The idler roller of a small belt conveyor consists of two end caps with bearings and the body between them, which is to be designed here. The finished roller is 428 mm long and 65 mm in diameter. Each aluminium cap takes up 34 mm of that length and has a plug 61.09 mm in diameter (±0.01) and 24 mm long, which must stay tight down to -10 °C without glue. The bearings' middles lie 416 mm apart. Belt pull and a 20 kg parcel together load the roller with about 800 N, spread along its length, and it turns at up to 650 rpm in both directions. Production is 1,000 a year.

Subtracting the caps leaves a body of 428 − 2 × 34 = 360 mm. Stock steel tube of 65 × 2.5 mm already has the outside diameter, so it is only sawn, faced, bored at both ends and zinc plated.

As a beam it is lightly loaded: 800 × 416/8 = 41,600 N mm over a section modulus of 7,390 mm³ gives 6 MPa, and it sags by about 0.015 mm.

The seats are bored to 61 H7, which takes only 0.5 mm off the wall and leaves 2 mm. With the caps' tolerance the interference is 0.05 to 0.10 mm. This fit, not the bending, decides the steel: 0.10 mm on a rigid plug would stress the seat's wall to 0.10/61 × 210,000 = 344 MPa, and as the aluminium gives by about a fifth, some 270 MPa remain. The tube is therefore ordered in S355; S235 would yield. Aluminium shrinks more than steel, but over 30 K that costs only 0.02 mm. Each seat is 25 mm deep, 1 mm more than the plug, so the cap's shoulder meets the tube's end and sets the length. A 0.5 mm chamfer leads the plug in.

The part in build123d (millimetres):

```python
"""Idler tube."""

from build123d import *

ROLLER_L = 428
IDLER_D = 65  # stock tube
IDLER_WALL = 2.5
IDLER_SEAT = (61, 25)
IDLER_CAP = (34, 24)  # length outside and inside the tube
LEAD_IN = 0.5
UP = (Align.CENTER, Align.CENTER, Align.MIN)


def tube(outside, inside, length):
    with BuildPart() as piece:
        Cylinder(outside / 2, length, align=UP)
        Hole(inside / 2)
    return piece.part


IDLER_TUBE_L = ROLLER_L - 2 * IDLER_CAP[0]

with BuildPart() as idler:
    add(tube(IDLER_D, IDLER_D - 2 * IDLER_WALL, IDLER_TUBE_L))
    with Locations(Rot(180, 0, 0), Pos(0, 0, IDLER_TUBE_L)):
        CounterSinkHole(IDLER_SEAT[0] / 2, IDLER_SEAT[0] / 2 + LEAD_IN, IDLER_SEAT[1], 90)

result = idler.part
```
